- This part joins a turning neck to the base plate (chassis) of a therapy station's hand unit.
- Datum: the neck's flange face and its axis. The flange is 70 mm across, with four M5 threads on a 30 mm radius, at 40 and 110 degrees either side of the top.
- A bush of 44 mm outside diameter passes through into the neck. Its 2 mm flange lies on this part's front face, and a fixed washer stands 14.2 mm in front of the neck's flange; 0.2 mm of play is wanted.
- An ear on that washer, 12 mm wide, sweeps the front face out to 33 mm radius. It must stop against something at 90 degrees of turn either way.
- The chassis lies level, its underside 26 mm below the axis, and begins 22 mm in front of the flange face. It has M6 threads at 30 and 44 mm, ±30 mm from the middle, and two 5.1 mm holes for pins at 37 mm, ±16 mm from the middle.
- Load: 115 N m of bending. 80 a year.

The washer and the bush's flange leave exactly 12 mm for the upright plate. I make the foot 12 mm thick as well and mill the whole angle from 6061-T6 bar, then anodise it. A bent sheet wouldn't hold the bore square to the foot as well.

The part is 84 mm wide. At its first row of screws the foot keeps 70.8 × 12² / 6 = 1,700 mm³, so 115 N m stresses it with 68 MPa at most. The chassis rests on top of the foot, and four M6 screws come from below. Two 5 mm holes between them take spring pins, which fix the chassis's place.

The ear decides the screws. The upper two are countersunk, so that it passes over them. The lower two have plain holes for cap screws, whose heads stand up and end the turn at 90 degrees. No separate stops are needed.

The model, in FreeCAD:

```python
"""Neck bracket. x runs forward along the neck's axis, and the neck's flange face is at x = 222; z counts up from the axis. AXIS_Z and BRACKET_Z are heights over the floor."""

import math
import FreeCAD as App
import Part
from FreeCAD import Vector

AXIS_Z = 590
NECK_X = (143, 222)
FLANGE_R = 30
BUSH_D = 44
ROLL_RANGE = 90
BRACKET_T, BRACKET_HALF, BRACKET_END, BRACKET_Z = 12, 42, 273, (552, 624)
EAR_W = 12
FOOT_SCREWS, FOOT_DOWELS = [(x, y) for x in (252, 266) for y in (-30, 30)], [(259, -16), (259, 16)]
UP = Vector(0, 0, 1)
AHEAD = Vector(1, 0, 0)
BACK = Vector(-1, 0, 0)
CLEAR = {3: 3.4, 4: 4.5, 5: 5.5, 6: 6.6, 8: 9}
SUNK_HEAD = 2.24  # ISO 10642, times the thread


def sin(degrees):
    return math.sin(math.radians(degrees))


def cos(degrees):
    return math.cos(math.radians(degrees))


def holes(d, points, way, depth, sink=0):
    """Drills from each point along the way. sink: diameter of a 90 degree countersink."""
    tools = []
    for p in points:
        start = Vector(*p)
        if sink:
            mouth = (sink - d) / 2
            cone = Part.makeCone(sink / 2, d / 2, mouth, start, way)
            tools.append(cone.fuse(Part.makeCylinder(d / 2, depth - mouth, start + way * mouth, way)))
        else:
            tools.append(Part.makeCylinder(d / 2, depth, start, way))
    return tools


def sunk_holes(thread, points, way, depth):
    return holes(CLEAR[thread], points, way, depth, sink=SUNK_HEAD * thread)


def level(points, z):
    return [(p[0], p[1], z) for p in points]


ROLL_STOP = ROLL_RANGE + math.degrees(math.asin((EAR_W + 8.5) / 2 / FLANGE_R))  # the ear meets the head of an M5 screw
STOP_BOLTS = [(k * FLANGE_R * sin(ROLL_STOP), FLANGE_R * cos(ROLL_STOP)) for k in (-1, 1)]
TOP_BOLTS = [(k * FLANGE_R * sin(40), FLANGE_R * cos(40)) for k in (-1, 1)]

x0, (z0, z1) = NECK_X[1], (z - AXIS_Z for z in BRACKET_Z)
x1 = x0 + BRACKET_T

corners = [(x0, z0), (BRACKET_END, z0), (BRACKET_END, z0 + BRACKET_T), (x1, z0 + BRACKET_T), (x1, z1), (x0, z1)]
profile = Part.makePolygon([Vector(x, -BRACKET_HALF, z) for x, z in corners + corners[:1]])
bracket = Part.Face(profile).extrude(Vector(0, 2 * BRACKET_HALF, 0))

tools = holes(BUSH_D, [(x0, 0, 0)], AHEAD, BRACKET_T)
tools += holes(CLEAR[5], [(x1, *p) for p in STOP_BOLTS], BACK, BRACKET_T)
tools += sunk_holes(5, [(x1, *p) for p in TOP_BOLTS], BACK, BRACKET_T)
tools += holes(CLEAR[6], level(FOOT_SCREWS, z0), UP, BRACKET_T)
tools += holes(5, level(FOOT_DOWELS, z0), UP, BRACKET_T)
bracket = bracket.cut(tools)

result = bracket.removeSplitter()
Part.show(result)
```
